- Base for the electronics of a simulator seat, inside an open plastic storage box that stands on the platform.
- The box is 195 x 265 mm inside, with walls and floor only 2.5 mm thick.
- Datum: the box's middle, y along its longer side.
- A circuit board of 116 x 70 mm is centred at y = -65. Its four holes are 106 x 60 mm apart, and it stands on 8 mm spacers with 2.9 x 22 mm screws.
- A mains adapter, 90 x 50 mm, is centred at y = 80, and a USB hub, 90 x 30 mm, at y = 22. Both are stuck down with foam tape.
- Everything should lift out together for repair.
- No load beyond these parts and the tug of their leads. One a year.

A 2.5 mm plastic floor can't hold screws, so the electronics need a base of their own. I use 18 mm plywood, which insulates, takes tapping screws and weighs about half a kilogram, enough to steady a light box when a lead is tugged.

The screws pass 8 mm of spacer and the circuit board, which leaves about 12 mm in the wood, so their tips stay inside it. Four 2 mm pilot holes, 106 x 60 mm apart, set the board's place.

At 165 x 235 mm the plate holds all three units in a row and leaves 15 mm to the box all round. That is room for fingers, so the plate rests loose and lifts out with everything on it. The corners are rounded to 12 mm. It is routed in one go, outline and holes, and left unpainted.

CAD program (FreeCAD, mm):

```python
"""Box plate."""

import FreeCAD as App
import Part
from FreeCAD import Vector

SIDES = (-1, 1)  # either way from the circuit board's middle, in x and in y
PLY = 18
BOX_PLATE = (165, 235)
PCB_HOLES = (106, 60)
PCB_AT = (0, -65)


def slab(x, y, z, radius):
    """A box between the limits x, y and z, with its upright edges rounded."""
    box = Part.makeBox(x[1] - x[0], y[1] - y[0], z[1] - z[0], Vector(x[0], y[0], z[0]))
    upright = [e for e in box.Edges if abs(e.tangentAt(e.FirstParameter).z) > 0.9]
    return box.makeFillet(radius, upright)


def both_ways(size):
    return (-size / 2, size / 2)


PCB_SCREWS = [(PCB_AT[0] + a * PCB_HOLES[0] / 2, PCB_AT[1] + b * PCB_HOLES[1] / 2) for a in SIDES for b in SIDES]
PCB_PILOT = 2

part = slab(both_ways(BOX_PLATE[0]), both_ways(BOX_PLATE[1]), (0, PLY), 12)
holes = [Part.makeCylinder(PCB_PILOT / 2, PLY + 2, Vector(x, y, -1)) for x, y in PCB_SCREWS]

result = part.cut(holes)
Part.show(result)
```
